- Closes a servo motor's rear end and carries bearing, brake and feedback unit. It must come off while brake and bearing stay on the shaft.
- Datum: the motor housing's rear face; plus points outward.
- Aluminium housing: bore Ø120; four M5 threads at (±37.5, ±57.5); Ø4 dowel at (−22, −63.5).
- Bearing 25 × 52 × 15 from −5 to +10, free to slide; behind it a wave washer, 2.4 high, 100 N.
- Brake: Ø84, face at −8, 11 N m; three M4 threads on Ø76 at 60°, 180°, 300°, for M4 × 16 cap screws, each on a copper sealing ring 1 thick.
- Encoder housing: bore Ø66, seat Ø120 at +7; three M5 screws on Ø108 from 0°.
- Encoder posts: three M3 studs, 6 long, on Ø56 from 60°. They clamp the encoder's torque arm, a spring sheet 0.5 thick, on a seat at +21; inside Ø50 the arm needs 1 free behind it, and inside Ø34, where its screw heads stand 2.1 high, 2.1 + 1 = 3.1.
- Shaft Ø25 to +11, then Ø20.
- IP65; 400 a year.

Everything here shares the shaft's axis, so the seats are turned on one casting. A356 keeps it light and expands with the housing; sand casting suits the volume.

The Ø52 bore is 19 mm long and has no inner lip. The bearing slides in it as the shaft grows, and the shield pulls off over it. A floor at +12.4 backs the wave washer.

A recess 2 deep centres the brake. Its three screws enter from outside and are sunk 5.5, so they are freed before the shield moves. Their holes lie outside the hub's O-ring and lead into the motor, so the copper ring under each head must seal them; head and ring take 4 + 1 = 5 of the depth. Each carries 11 / (3 × 0.038) = 96 N.

The plate is 6.5 thick, with a turned pad at +7 for the encoder housing. Four bosses rise to +13 under the M5 heads. The Ø65.95 hub centres the encoder housing and ends at +21 as the seat for torque arm and posts; a recess Ø50, 1 deep, leaves the arm free to flex, and the Ø40 opening within it clears the arm's screw heads. Spigot and hub each have an O-ring groove.

CAD program (FreeCAD, mm):

```python
"""Rear shield."""

import math
import FreeCAD as App
import Part
from FreeCAD import Vector

PLAY = 0.05  # off a spigot, f7
SLIP = 0.08  # off the large spigots that close a housing, e8
DRAFT = 1  # degrees, outside of castings
POCKET_DRAFT = 2
GLAND = 2.8
GLAND_DEPTH = 1.6
PITCH = {2.5: 0.45, 3: 0.5, 4: 0.7, 5: 0.8, 6: 1, 8: 1.25, 10: 1.5, 12: 1.75}
TAP_DRILL = {3: 2.5, 4: 3.3, 5: 4.2, 6: 5, 8: 6.8, 10: 8.5, 12: 10.2}
CLEAR = {2.5: 2.9, 3: 3.4, 4: 4.5, 5: 5.5, 6: 6.6, 8: 9, 10: 11}
POINT = 140  # drill point, degrees
BALL_6205 = {"outside": 52, "wide": 15}
FRAME = 140
RECESS, RECESS_FILLET = 45, 12  # the housing's corners are set back to this
SHIELD_SCREW = 5
SHIELD_SCREW_AT = (37.5, 57.5)
REAR_SCREWS = [(a * SHIELD_SCREW_AT[0], b * SHIELD_SCREW_AT[1]) for a, b in ((1, 1), (-1, 1), (-1, -1), (1, -1))]
SHIELD_DOWEL = (4, 10)
SHIELD_DOWEL_AT = (-22, -63.5)
SHIELD_EDGE, SHIELD_BOSS, SHIELD_BOSS_TOP = 7, 10, 13
REAR_BORE = 120
REAR_BEARING_AT, WAVE = -5, 2.4  # from the housing's rear end; the wave washer's working height
REAR_FLOOR = REAR_BEARING_AT + BALL_6205["wide"] + WAVE
REAR_SPIGOT, REAR_HUB, REAR_HUB_END, REAR_PAD = 10, 66, 21, 122
REAR_SHIELD_FACE = [(REAR_BORE - SLIP, -REAR_SPIGOT, 1), (REAR_BORE - SLIP, 0)]
REAR_SHIELD_BACK = [(REAR_HUB - PLAY, REAR_HUB_END, 1), (REAR_HUB - PLAY, SHIELD_EDGE)]
BRAKE, BRAKE_SEAT = 84, -8  # the brake is centred in a recess of the shield
REAR_SHIELD_BORE = [(BRAKE + PLAY, -REAR_SPIGOT, 0.7), (BRAKE + PLAY, BRAKE_SEAT), (BALL_6205["outside"] + 2, BRAKE_SEAT),
                    (BALL_6205["outside"], BRAKE_SEAT + 1), (BALL_6205["outside"], REAR_FLOOR), (40, REAR_FLOOR), (40, REAR_HUB_END - 1)]
REAR_SHIELD_MOUTH = [(50, REAR_HUB_END), (50, REAR_HUB_END - 1)]
REAR_GLAND = (REAR_BORE - 2 * GLAND_DEPTH, -2 - GLAND, -2)
HUB_GLAND = (REAR_HUB - 2 * GLAND_DEPTH, SHIELD_EDGE + 3, SHIELD_EDGE + 3 + GLAND)
BRAKE_SCREW, BRAKE_SCREW_AT, BRAKE_SCREW_FROM = 4, 38, 60  # from outside, so that the shield comes off and leaves brake and bearing on the shaft
BRAKE_SINK = (8.5, 5.5)
STANDOFF_M = 3  # both threads, major diameter
POST = STANDOFF_M
POST_AT = 28
POST_FROM = 60
POST_THREAD = 7
CAN_SCREW, CAN_SCREW_AT, CAN_THREAD = 5, 54, 9.5


def tan(degrees):
    return math.tan(math.radians(degrees))


def polar(radius, degrees):
    return radius * math.cos(math.radians(degrees)), radius * math.sin(math.radians(degrees))


def circle_of(radius, count, start=0):
    return [polar(radius, start + 360 * k / count) for k in range(count)]


def contour(rows):
    """The (radius, z) corners of a closed lathe contour, with its chamfers."""
    points, corners = [Vector(row[0] / 2, row[1], 0) for row in rows], []
    for k, row in enumerate(rows):
        ways = [points[k - 1], points[(k + 1) % len(rows)]]
        corners += [points[k] + (way - points[k]).normalize() * row[2] for way in ways] if len(row) > 2 else [points[k]]
    return [(p.x, p.y) for p in corners]


def section(*rows):
    """A lathe contour revolved about z."""
    points = [Vector(r, 0, z) for r, z in contour(rows)]
    face = Part.Face(Part.makePolygon(points + points[:1]))
    return face.revolve(Vector(0, 0, 0), Vector(0, 0, 1), 360)


def solid(*rows):
    """The same, closed along the axis."""
    return section((0, rows[0][1]), *rows, (0, rows[-1][1]))


def bore(*rows):
    """The solid that is cut away for a bore; a chamfer at either end opens it outward."""
    mouth = lambda row, inner: [(row[0] + 2 * row[2], row[1]), (row[0], row[1] + math.copysign(row[2], inner[1] - row[1]))] if len(row) > 2 else [row]
    return solid(*mouth(rows[0], rows[1]), *rows[1:-1], *mouth(rows[-1], rows[-2])[::-1])


def groove(size, inside=False):
    d, z0, z1 = size
    far = d - 8 if inside else d + 8
    return section((d, z0), (far, z0), (far, z1), (d, z1))


def drilled(d, depth):
    return (d, -depth), (0, -depth - d / 2 / tan(POINT / 2))


def drill_depth(size, depth):
    return depth + 1.6 * PITCH[size]


def tapped(size, depth):
    """A blind tapped hole from z = 0 down."""
    return section((0, 0), (size, 0), (size, -depth), (TAP_DRILL[size], -depth), *drilled(TAP_DRILL[size], drill_depth(size, depth)))


def through(d, x, y):
    """A cylinder that reaches through the whole shield."""
    return Part.makeCylinder(d / 2, REAR_SPIGOT + REAR_HUB_END + 2, Vector(x, y, -REAR_SPIGOT - 1))


def cross_outline(z=0, inset=0):
    """The motor's section: a square with recessed corners."""
    a, b = FRAME / 2 - inset, RECESS - inset
    r, f = 0.6 - inset, RECESS_FILLET + inset
    m = 1 - math.sqrt(0.5)  # from a corner to the middle of its fillet, per radius
    quarter = [(a, r - b), (a, b - r), (a - r * m, b - r * m), (a - r, b),
               (b + f, b), (b + f * m, b + f * m), (b, b + f),
               (b, a - r), (b - r * m, a - r * m), (b - r, a)]
    edges = []
    for k in range(4):
        turn = App.Rotation(Vector(0, 0, 1), 90 * k)
        p = [turn.multVec(Vector(x, y, z)) for x, y in quarter]
        edges += [
            Part.LineSegment(p[0], p[1]).toShape(),
            Part.Arc(p[1], p[2], p[3]).toShape(),
            Part.LineSegment(p[3], p[4]).toShape(),
            Part.Arc(p[4], p[5], p[6]).toShape(),
            Part.LineSegment(p[6], p[7]).toShape(),
            Part.Arc(p[7], p[8], p[9]).toShape(),
        ]
    return Part.Wire(edges)


CAN_SCREWS = circle_of(CAN_SCREW_AT, 3)
BRAKE_SCREWS = circle_of(BRAKE_SCREW_AT, 3, BRAKE_SCREW_FROM)
POSTS = circle_of(POST_AT, 3, POST_FROM)


def rear_shield_plate(boss_top):
    """The rear shield's cast plate with its screw bosses."""
    height = SHIELD_EDGE - 0.5
    plate = Part.makeLoft([cross_outline(), cross_outline(height, height * tan(DRAFT))], True, True)
    boss_height = boss_top - SHIELD_EDGE + 1
    boss_radius = SHIELD_BOSS / 2 + 0.5
    bosses = [Part.makeCone(boss_radius, boss_radius - boss_height * tan(POCKET_DRAFT), boss_height, Vector(x, y, SHIELD_EDGE - 1))
              for x, y in REAR_SCREWS]
    return plate.multiFuse(bosses).removeSplitter()


shield = rear_shield_plate(SHIELD_BOSS_TOP)
shield = shield.fuse(solid(*REAR_SHIELD_FACE)).removeSplitter()
shield = shield.fuse(solid(*REAR_SHIELD_BACK, (REAR_PAD, SHIELD_EDGE), (REAR_PAD, 1))).removeSplitter()
shield = shield.cut(bore(*REAR_SHIELD_BORE, *REAR_SHIELD_MOUTH[::-1]))
shield = shield.cut(groove(REAR_GLAND))
shield = shield.cut(groove(HUB_GLAND))
for x, y in REAR_SCREWS:
    shield = shield.cut(through(CLEAR[SHIELD_SCREW], x, y))
shield = shield.cut(through(SHIELD_DOWEL[0], *SHIELD_DOWEL_AT))
for x, y in BRAKE_SCREWS:
    shield = shield.cut(through(CLEAR[BRAKE_SCREW], x, y))
    shield = shield.cut(Part.makeCylinder(BRAKE_SINK[0] / 2, BRAKE_SINK[1] + 1, Vector(x, y, SHIELD_EDGE - BRAKE_SINK[1])))
for z, places, size, depth in ((SHIELD_EDGE, CAN_SCREWS, CAN_SCREW, CAN_THREAD), (REAR_HUB_END, POSTS, POST, POST_THREAD)):
    for x, y in places:
        shield = shield.cut(tapped(size, depth).translated(Vector(x, y, z)))

result = shield.removeSplitter()
Part.show(result)
```
